This roof closes a vibrating toy's body and carries its legs and outer shell. We need 300,000 a year. Datum in mm: table z = 0, x toward the tail, y = 0 at the centre.

- Tub below: rim outline x −26.1 to 16.5, 11.2 wide, walls 1.1. A ridge on the rim, topped at z 12.5, melts down by 0.3 in joining.
- Keep in place, in falls too: a motor (Ø6, axis z 9.5, x −18.5 to −8.5), a switch (top z 10.2, x −5.35, 8.5 across) and a cell (Ø11.6, axis along y at x 4.4, z 9.6).
- Stay clear of the motor's weight, which spins on its axis (Ø6, x −23.4 to −20.2), and of the switch's soldered pins (out to y ±2.9, up to z 13.4).
- A screw insert at x 13, top z 11.5, is pushed up by the screwdriver.
- A rubber leg band wraps the sides from z 12.5 to 15. It must not peel off, and its rubber must reach the motor's top at x −13.6.
- The shell has three tenons 2.2 thick: x −22.2 (7 wide, foot z 14.4), x −9.6 (3, 14.4) and x 13 (3, 15). Pull 67 N.
- Headroom: z 16.9 from x −21.4 to −13.6, under a round socket of the shell; then z 18 at the centre, to x −7.

The roof has to weld to the tub, so it is moulded in ABS with 1.1 mm walls. All its stops hang from the inside and allow for the 0.3 mm that the roof sinks.

After welding, two ribs stand 0.1 mm over the motor, a curved rib 0.25 mm over the cell and a post 0.05 mm over the insert. The switch must have no play in height. Two pips 0.6 mm high therefore touch it first, and the weld crushes half their height. Ribs reaching 1.1 mm into the tub, with 0.1 mm play, locate the roof.

Eight windows, 2.2 mm wide at the sill, let the rubber through the sides, so that it can form heads behind the wall. The pair at x −13.6 feeds the rubber over the motor.

The tenons get blind sockets with 0.05 mm a side for cement and walls 1 mm thick. Each has over 30 mm² of joint, so 67 N on one alone means 2.2 MPa.

The part in FreeCAD (millimetres):

```python
"""Upper housing."""

import math

import FreeCAD as App
import Part
from FreeCAD import Vector

WALL, DRAFT = 1.1, 1
BELLY = 4.9
SEAM = 12.5
EAVE = 15
CORE_PLAN = [(-26.1, 0), (-25.1, 3.9), (-23, 5.2), (-18, 5.6), (14.3, 5.6), (16.5, 0)]  # at the seam
ROOF = [(-23, 0, 15.5), (-22, 2.8, 15.4), (4, 0, 18.7), (4, 3.5, 18), (13.8, 0, 16.3), (13, 3, 16.1)]  # ridge and shoulders
LIP, LIP_PLAY, END_RIB = 1.1, 0.1, 2.25  # the roof's ribs reach this far into the tub and locate it
WELD_SINK = 0.3
PIP_H, PIP_FOOT, PIP_TIP = 0.6, 0.8, 0.2  # pips on the switch: the weld crushes half their height, which takes up all play
BAND_PLAN = [(-27.1, 0), (-25.8, 4.5), (-23, 6.6), (-20.4, 7.4), (15.2, 7.4), (17.4, 1)]  # the rubber band that carries the legs
ANCHORS, ANCHOR_W, ANCHOR_SILL, ANCHOR_Y = (-18.5, -8.5, 9.6), 2.2, 13.5, 3.8  # the windows: x, width, lower edge, inner edge
MOTOR_D = 6
MOTOR_L = 10
MOTOR_X, MOTOR_Z = -18.5, 9.5  # the middle of its front face
SADDLES = (MOTOR_X + 2.6, MOTOR_X + 7.2)
PAD_X = sum(SADDLES) / 2
MOTOR_PLAY = 0.1  # under the roof's ribs once welded, which stop the can in a fall
SLIDE_SWITCH_H = 3.5  # body height, along the lever
SWITCH_X, SWITCH_Z = -5.35, 6.7  # the middle of the face that the lever leaves
SWITCH_POST_Y = 3.3
SWITCH_PIP_Y = 3.8
CELL_D = 11.6
CELL_X, CELL_Z = 4.4, 9.6
CRADLE_HALF, CRADLE_PLAY = 4.2, 0.25  # a rib of the roof stops the cell; its play once welded
SCREW_X = 13
INSERT_TOP = 11.5
POST_D, POST_PLAY = 2.2, 0.05  # a post of the roof stands over it and takes the driver's thrust; its play once welded
TAIL_RIB_X, TAIL_RIB_Y = 12.2, 2.8  # beside its boss, two ribs locate the roof
TENONS = [(-22.2, 7, 14.4, 16, 17.4), (-9.6, 3, 14.4, 17.6, 19.3), (SCREW_X, 3, 15, 19, 24)]  # x, width across, heights of the mortise's floor and mouth and of the tenon's root
TENON_T, CEMENT, MORTISE_WALL, MORTISE_LEAD = 2.2, 0.05, 1, 0.2
BAND_Y = max(y for x, y in BAND_PLAN)
SWITCH_TOP = SWITCH_Z + SLIDE_SWITCH_H


def both(half):
    """A whole outline from its +y half."""
    return [*half, *((x, -y) for x, y in reversed(half) if y)]


def inset(points, by):
    """The polygon with all its sides moved inward."""
    turn = math.copysign(1, sum(a[0] * b[1] - a[1] * b[0] for a, b in zip(points, [*points[1:], points[0]])))
    moved = []
    for k, corner in enumerate(points):
        a, b, c = Vector(*points[k - 1]), Vector(*corner), Vector(*points[(k + 1) % len(points)])
        n, m = (Vector(-side.y, side.x, 0).normalize() * turn for side in (b - a, c - b))
        p = b + (n + m) * (by / max(1 + n.dot(m), 0.6))
        moved.append((p.x, p.y))
    return moved


def lean(high, draft):
    return high * math.tan(math.radians(draft))


def pair(*shapes):
    """The shapes and their mirror images."""
    return [*shapes, *(s.mirror(Vector(0, 0, 0), Vector(0, 1, 0)) for s in shapes)]


def hull(points):
    """A convex faceted body from its corners."""
    corners = [Vector(*p) for p in points]
    faces = {}
    for i, a in enumerate(corners):
        for j, b in enumerate(corners[:i]):
            for c in corners[:j]:
                normal = (b - a).cross(c - a)
                if normal.Length < 1e-6:
                    continue
                normal.normalize()
                heights = [normal.dot(p - a) for p in corners]
                if min(heights) < -1e-6 and max(heights) > 1e-6:
                    continue  # corners on both sides: not a facet
                flat = tuple(k for k, h in enumerate(heights) if abs(h) < 1e-6)
                if flat in faces:
                    continue
                rim = [corners[k] for k in flat]
                middle = Vector(0, 0, 0)
                for p in rim:
                    middle = middle + p * (1 / len(rim))
                u = rim[0] - middle
                v = normal.cross(u)
                rim = sorted(rim, key=lambda p: math.atan2(v.dot(p - middle), u.dot(p - middle)))
                faces[flat] = Part.Face(Part.makePolygon([*rim, rim[0]]))
    return Part.makeSolid(Part.makeShell(list(faces.values())))


def oblong(x, width, by, z0, z1, draft=0.5):
    """A tenon's section, grown by so much at z0, and narrowing toward z1."""
    high = abs(z1 - z0)
    r0 = TENON_T / 2 + by
    r1 = r0 - lean(high, draft)
    end = (width - TENON_T) / 2
    middle = hull([(x + side * r, y, z) for r, z in ((r0, z0), (r1, z1)) for side in (-1, 1) for y in (-end, end)])
    round_end = Part.makeCone(r0, r1, high, Vector(x, end, z0), Vector(0, 0, z1 - z0), 180)  # the +y half
    return middle.multiFuse(pair(round_end)).removeSplitter()


def solid_of(points):
    """A faceted body, symmetric about the centre plane, from its +y corners."""
    return hull([*points, *((x, -y, z) for x, y, z in points if abs(y) > 1e-6)])


def facets(plan, levels):
    """A body with flat sides through a plan, drawn in at each (height, inset)."""
    return hull([(x, y, z) for z, by in levels for x, y in inset(both(plan), by)])


def block(x0, x1, y0, y1, z0, z1, draft=0.5):
    """A rib, boss or pocket that has its size at z0 and narrows toward z1."""
    by = lean(abs(z1 - z0), draft)
    return hull([(x, y, z) for z, k in ((z0, 0), (z1, by)) for x in (x0 + k, x1 - k) for y in (y0 + k, y1 - k)])


def barrel(x0, x1, d):
    """A round seat on the motor's axis."""
    return Part.makeCylinder(d / 2, x1 - x0, Vector(x1, 0, MOTOR_Z), Vector(-1, 0, 0))


def drum(r, half):
    """A round seat on the cell's axis."""
    return Part.makeCylinder(r, 2 * half, Vector(CELL_X, half, CELL_Z), Vector(0, -1, 0))


def roof(wall=0, below=0):
    """The upper housing's outer body, or the room in it."""
    low = SEAM - wall - below
    plan = lambda z: [(x, y, z) for x, y in inset(both(CORE_PLAN), wall + lean(z - SEAM, DRAFT))[: len(CORE_PLAN)]]
    return solid_of([*plan(low), *plan(EAVE - 0.7 * wall), *((x, y * (1 - 0.1 * wall), z - 1.04 * wall) for x, y, z in ROOF)])


def windows():
    """The notches in the roof's sides that the rubber runs through."""
    return pair(*(block(x - ANCHOR_W / 2, x + ANCHOR_W / 2, ANCHOR_Y, BAND_Y, ANCHOR_SILL, 19, -3) for x in (*ANCHORS, PAD_X)))


def mortise(x, width, floor, mouth, root):
    """The blind seat of a tenon, with room for the cement and a lead-in."""
    return oblong(x, width, CEMENT, floor, mouth + 1, -0.5).fuse(oblong(x, width, CEMENT, mouth - MORTISE_LEAD, mouth + 1, -45))


def make_upper_housing():
    wide, top, nose, tail = BAND_Y, 19, CORE_PLAN[0][0], CORE_PLAN[-1][0]
    half = WALL / 2 + 0.05

    can = barrel(MOTOR_X, MOTOR_X + MOTOR_L, MOTOR_D + 2 * (MOTOR_PLAY + WELD_SINK))
    ribs = [block(x - half, x + half, -wide, wide, top, SEAM - LIP).cut(can) for x in SADDLES]  # over the motor
    ribs += pair(block(SWITCH_X - half, SWITCH_X + half, SWITCH_POST_Y, wide, top, SWITCH_TOP + PIP_H))  # over the switch
    cradle = block(CELL_X - CRADLE_HALF, CELL_X + CRADLE_HALF, -half, half, top, EAVE)  # over the cell
    ribs.append(cradle.cut(drum(CELL_D / 2 + CRADLE_PLAY + WELD_SINK, WALL)))
    ribs += [block(nose, nose + END_RIB, -half, half, top, SEAM - LIP), *pair(block(TAIL_RIB_X, tail, TAIL_RIB_Y, TAIL_RIB_Y + 2 * half, top, SEAM - LIP))]
    (head, _, head_floor, *_), _, (rear, _, rear_floor, *_) = TENONS  # these two mortises are tied to the end walls
    ribs += [block(nose, head, -wide, wide, top, head_floor - WALL), block(rear, tail, -wide, wide, top, rear_floor - WALL)]
    ribs = ribs[0].multiFuse(ribs[1:]).removeSplitter()

    spigot = facets(CORE_PLAN, [(BELLY, WALL + LIP_PLAY + lean(SEAM - BELLY, 1.5 * DRAFT)), (SEAM, WALL + LIP_PLAY)])
    mid_wall = roof(WALL / 2)
    below_seam = Part.makeBox(60, 40, SEAM, Vector(-30, -20, 0))

    housing = roof().cut(roof(WALL))
    housing = housing.fuse(ribs.common(mid_wall.cut(below_seam)))
    housing = housing.fuse(ribs.common(spigot))
    pip = Part.makeCone(PIP_TIP / 2, PIP_FOOT / 2, PIP_H + 0.1, Vector(SWITCH_X, SWITCH_PIP_Y, SWITCH_TOP))
    housing = housing.multiFuse(pair(pip))
    for x, width, floor, mouth, root in TENONS:  # the mortises' bosses, above and below the roof
        housing = housing.fuse(oblong(x, width, CEMENT + MORTISE_WALL, floor, mouth).cut(mid_wall))
        housing = housing.fuse(oblong(x, width, CEMENT + MORTISE_WALL, mouth, floor - WALL).common(mid_wall))
    post_foot = INSERT_TOP + POST_PLAY + WELD_SINK
    housing = housing.fuse(Part.makeCone(POST_D / 2, POST_D / 2 + 0.05, EAVE - post_foot, Vector(SCREW_X, 0, post_foot)))
    housing = housing.removeSplitter()
    for notch in [*(mortise(*sizes) for sizes in TENONS), *windows()]:
        housing = housing.cut(notch)
    return housing.removeSplitter()


result = make_upper_housing()
Part.show(result)
```
